Design the toothed bar that drives a gripper's finger; one runs on each side of a pinion.

The datum is the pinion's axis, at the upper face of the guide plate. The pinion has module 1, 18 teeth, a 20° pressure angle and is 9.9 mm wide. The finger travels 22 mm along x.

The bar slides in a greased channel of hard-anodised aluminium: 11 mm high, 58 mm long, centred on the axis, with its wall 19.05 mm from the axis and 3.2 mm corners. Below it the 4 mm guide plate has a slot 6.1 mm wide with 2.6 mm corners, from x −14 to 26, 14 mm from the axis. The slot's ends must stop the finger.

Two M3 × 10 screws hold the finger from the side, 9 mm apart and 9.7 mm below the datum; its wall there is 4 mm. It grips with 194 N, 31 mm below the datum and midway between the two bars, so 14 mm to the side of the slot's middle. 80 a year.

Teeth, slide and finger mount should be one piece, so that no joint adds play. I mill it from C45, cut the teeth and nickel plate it; it runs in grease on the hard anodising.

The body is 35 mm long: 22 mm of travel plus 6.5 mm, two teeth, beyond the pinion's axis at either end. In the 58 mm channel it keeps 0.5 mm at each end. It is 10.9 mm high, 0.1 mm less than the channel, and its back is 19 mm from the axis with corners to suit.

A tongue reaches down through the slot. It is 40 − 22 = 18 mm long, so the slot's ends stop it at both ends of the travel. At 6 mm thick it takes the 6 mm of screw left behind the finger's wall.

Gripping bends the tongue where it leaves the body: 194 × 31 = 6,010 Nmm. Of 6 × 18²/6 = 324 mm³ the 2.6 mm corners leave 278 mm³, so that is 22 MPa. The grip lies 14 mm to the side, so it also twists the tongue: 194 × 14 = 2,720 Nmm on 0.267 × 18 × 6² = 173 mm³, or 16 MPa of shear. Together they make √(22² + 3 × 16²) = 35 MPa at most; C45 yields above 300 MPa.

The part in CadQuery (millimetres):

```python
"""Rack."""

import math
import cadquery as cq

COUPLING_T = 8
HEAD_H = 30
BODY_H = 64
GUIDE_T = 4
MODULE, PINION_TEETH, RACK, BACKLASH = 1, 18, (35, 10, 10.9), 0.1  # rack: length, width behind the pitch line, height
STROKE = 22
ROOT = (11, 4)
TONGUE = (18, 6, 2.6)
PITCH_R = MODULE * PINION_TEETH / 2
CHANNEL_CORNER = 3.2
BODY_Z = -COUPLING_T - HEAD_H
GUIDE_Z = BODY_Z - BODY_H
TONGUE_X, TONGUE_Y, FINGER_SCREWS = STROKE + 4 - TONGUE[0] / 2, PITCH_R + RACK[1] / 2, 9


def tan(degrees):
    return math.tan(math.radians(degrees))


ROOT_Z, ROOT_Y = GUIDE_Z - GUIDE_T - 0.2, TONGUE_Y + TONGUE[1] / 2
RACK_X = ((STROKE - RACK[0]) / 2, (STROKE + RACK[0]) / 2)
TOOTH = math.pi * MODULE
RACK_PHASE = TOOTH / 2  # the middle of a gap, with a tooth of the pinion along x


def gap(y):
    return (TOOTH + BACKLASH) / 4 - y * tan(20)


def make_rack():
    """The rack of the finger at +x, open. Its tongue reaches through the guide plate.
    z = 0 is the tool flange's face, 102 mm above the datum; the datum is at GUIDE_Z."""
    rack = (
        cq.Workplane("XY", origin=(RACK_X[0], PITCH_R - MODULE, GUIDE_Z))
        .box(RACK[0], RACK[1] + MODULE, RACK[2], centered=False)
        .edges("|Z and >Y")
        .fillet(CHANNEL_CORNER)
    )

    top, bottom = -MODULE, 1.25 * MODULE
    gaps = cq.Workplane("XY", origin=(0, PITCH_R, GUIDE_Z))
    for k in range(-4, 10):
        x = RACK_PHASE + k * TOOTH
        gaps = gaps.polyline(
            [(x + gap(top), top), (x + gap(bottom), bottom), (x - gap(bottom), bottom), (x - gap(top), top)]
        ).close()
    rack = rack.cut(gaps.extrude(RACK[2]))

    tongue = (
        cq.Workplane("XY", origin=(TONGUE_X, TONGUE_Y, GUIDE_Z))
        .rect(TONGUE[0], TONGUE[1])
        .extrude(ROOT_Z - ROOT[0] - GUIDE_Z)
        .edges("|Z")
        .fillet(TONGUE[2])
    )
    finger_holes = (
        cq.Workplane("XZ", origin=(TONGUE_X, ROOT_Y, ROOT_Z - ROOT[0] / 2))
        .rarray(FINGER_SCREWS, 1, 2, 1)
        .circle(3 / 2)
        .extrude(TONGUE[1])
    )
    return rack.union(tongue).cut(finger_holes)


result = make_rack()
```
